The bar that links our rover's two rocking suspension frames turns on an upright pin, and the pin stands in a 50 mm aluminium boss. The boss passes through the 3 mm floor of the welded frame and hangs about 40 mm below it. When all four wheels pull at peak torque, the bar pushes the pin fore and aft with 9.6 kN, 38 mm above the floor's underside. The floor alone would flex.

Design the part that carries this load from the boss into the two keel plates. They are 8 mm aluminium, run fore and aft under the floor, and have their inner faces 214 mm apart, with the boss midway. Everything here is welded. The space below is free for 100 mm, and for 140 mm ahead of and behind the boss. One is needed a year.

The push acts above the floor, so the boss tries to tip fore and aft. A flat plate between the keels resists this by twisting, and its stiffness comes mostly from thickness.

I take 15.9 mm plate in 6061-T6, 120 mm long fore and aft. Measured to the plate's mid-thickness, the moment is 9.6 kN × 46 mm = 440 N m, half to each side. In a 120 × 15.9 mm section that gives about 24 MPa of shear, low enough to stand beside welds. Under the same moment, the same width of 3 mm floor would see about 25 times as much.

The plate is 213.8 mm wide, so it drops between the keels with 0.3 mm to spare and is welded along both ends. The hole is 50.3 mm for the boss. It is milled, because a tight, square fit at both keels keeps the weld gaps small. Placed directly under the floor, it also has the shortest lever to the load.

CAD program (build123d, mm):

```python
"""Boss plate. Under the tub's floor: it takes the reaction of all four wheel drives from the boss to the keels."""

from build123d import *

T8 = 7.94
T16 = 15.88
WELD_PLAY = 0.3  # of what goes into a welded piece
KEEL_X = 115
Z = Vector(0, 0, 1)
CUT = Mode.SUBTRACT


def both(v, about=0.0):
    return about - v, about + v


def facing(origin, z_dir):
    return Location(Plane(origin, z_dir=z_dir))


def block(xs, ys, zs, mode=Mode.ADD):
    with Locations((min(xs), min(ys), min(zs))):
        Box(abs(xs[1] - xs[0]), abs(ys[1] - ys[0]), abs(zs[1] - zs[0]), align=Align.MIN, mode=mode)


def holes(d, points, way=Z, reach=60):
    """Holes through the points, reach to each side."""
    with Locations(*[facing(p, way) for p in points]):
        Cylinder(d / 2, 2 * reach, mode=CUT)


AVERAGING_BOSS = 50

with BuildPart() as part:
    block(both(KEEL_X - T8 - WELD_PLAY / 2), both(60), (-T16, 0))
    holes(AVERAGING_BOSS + WELD_PLAY, [(0, 0, 0)])

result = part.part
```
